Two of these carry the handlebar of a vacuum lifter and slide in and out by 192 mm. One design fits left and right, turned over.

Distances run back from the handlebar's axis:

- **0:** a cross sleeve, 32 mm outside. From it an 18.8 mm spigot reaches back to 60, with an M4 thread at 43, open upward.
- **460:** front edge of a plastic bush, bore 25.4 mm, with the handle fully out.
- **1,005 to 1,050:** a slider, seat 25.1 mm. A vertical 5 mm pin at 1,043 passes through it and through an 18.8 mm plug inside the rod.
- **1,016:** a 12 mm lock ball, fitted from the outer side, which moves sideways toward the handle arm.

A lock cone of 18.7 mm slides inside. With 200 N on one grip, the nearer rod carries 254 N at the handlebar. Wet, gritty yard; 600 a year.

Bush and slider ask for 25 mm outside, and the lock cone for a bore just over 18.7 mm. Precision steel tube of 25 x 3 mm gives both, with a 19 mm bore, so it is only sawn, coped and drilled, then zinc plated against the wet.

Bending is greatest at the bush's front edge: 254 N × 460 mm / 1,022 mm³ = 114 N/mm², against a yield of 355.

The front end is coped to 32.5 mm, so it closes round the 32 mm sleeve with a little play. All cross holes go through both walls:

- 4.5 mm for the spigot's screw, which then meets a hole whichever way up the rod is fitted.
- 12.2 mm for the ball, which enters through the outer wall and works in the inner one.
- 5.5 mm for the 5 mm pin, which is gripped by slider and plug and so only has to pass the rod.

The part in FreeCAD (millimetres):

```python
"""Guide rod. y = 0 is the handlebar's axis."""

import FreeCAD as App
import Part
from FreeCAD import Vector

CLEAR = {3: 3.2, 4: 4.5, 5: 5.5, 6: 6.6, 8: 9, 12: 13}
RIGHT = Vector(1, 0, 0)
LEFT = Vector(-1, 0, 0)
BACK = Vector(0, 1, 0)
UP = Vector(0, 0, 1)
HANDLE_D = 25
HANDLE_WALL = 3
HANDLE_BORE = HANDLE_D - 2 * HANDLE_WALL
MID_BLOCK = (-336, -300)
SLIDER = (MID_BLOCK[1], -255)
LOCK_Y = -289
LOCK_BALL = 12
BALL_HOLE, SLIDER_PIN_D = LOCK_BALL + 0.2, 5
PLUG_PIN_Y = -262
BAR_Y = -1305
COPE_D = 32.5
SPIGOT_SCREW = 43


def boss(d, start, way, length):
    return Part.makeCylinder(d / 2, length, Vector(*start), way)


def drill(shape, d, start, way, depth):
    return shape.cut(boss(d, start, way, depth))


p = boss(HANDLE_D, (0, 0, 0), BACK, SLIDER[1] - BAR_Y)
p = drill(p, HANDLE_BORE, (0, 0, 0), BACK, SLIDER[1] - BAR_Y)
p = drill(p, COPE_D, (-HANDLE_D, 0, 0), RIGHT, 2 * HANDLE_D)
p = drill(p, BALL_HOLE, (HANDLE_D, LOCK_Y - BAR_Y, 0), LEFT, 2 * HANDLE_D)
for m, y in ((4, SPIGOT_SCREW), (SLIDER_PIN_D, PLUG_PIN_Y - BAR_Y)):
    p = drill(p, CLEAR[m], (0, y, -HANDLE_D), UP, 2 * HANDLE_D)

result = p
Part.show(result)
```
